On the middle axle of a robot's track, something must fill the space between a side plate and the nearest pulley bearing. The plate's face is the datum, and the bearing's inner ring begins 26.1 mm from it, on a 9.525 mm bolt whose nut clamps the whole stack with about 10 kN. The ring is 14.3 mm in outside diameter. Beyond it a seal lies 0.4 mm below the ring's face, and the turning outer ring begins at 24.6 mm diameter. It sits in mud and water, and 400 a year are wanted.

The spacer is a column under 10 kN that must not creep, or the axle loses its clamp. That rules out plastic. 6061-T6 is light and turns quickly from bar.

The outside is 16 mm. That covers the whole inner ring, passes over the sunken seal without touching it, and stays 4.3 mm clear of the turning outer ring all round.

The bore is 9.8 mm, an easy slide over the bolt, with 0.3 mm lead-ins so that it drops on. The tightest area is the contact with the ring, from 10.4 to 14.3 mm diameter, or 76 mm². There 10 kN gives about 130 MPa, half the alloy's yield.

The length is 26.1 mm between faces turned square, because it sets the pulley's place across the track.

CAD program (build123d, mm):

```python
"""Axle spacer."""

from build123d import *

BASE = (Align.CENTER, Align.CENTER, Align.MIN)
PLATE_T = 4.76
GAP = 85.7
OUTER_IN = PLATE_T + GAP
LEAD_IN = 0.3
PULLEY_SPAN = 58.8  # over its two bearings
THIN_WASHER = (15.9, 9.9, 0.8)
SPACER_BORE, SPACER_D, SPACER_EDGE = 9.8, 16, 0.3
TRACK_MID = OUTER_IN - THIN_WASHER[2] - PULLEY_SPAN / 2
PULLEY_IN = TRACK_MID - PULLEY_SPAN / 2


def lead_ins(bore, bottom, top):
    """Countersinks both mouths of a bore along z."""
    with Locations(Plane.XY.offset(bottom), Plane(origin=(0, 0, top), z_dir=(0, 0, -1))):
        Cone(bore / 2 + LEAD_IN, bore / 2 - LEAD_IN, 2 * LEAD_IN, align=BASE, mode=Mode.SUBTRACT)


outside = SPACER_D
length = PULLEY_IN - PLATE_T

with BuildPart() as tube:
    Cylinder(outside / 2, length, align=BASE)
    chamfer(tube.edges().filter_by(GeomType.CIRCLE), SPACER_EDGE)
    Hole(SPACER_BORE / 2)
    lead_ins(SPACER_BORE, 0, length)

result = tube.part
```
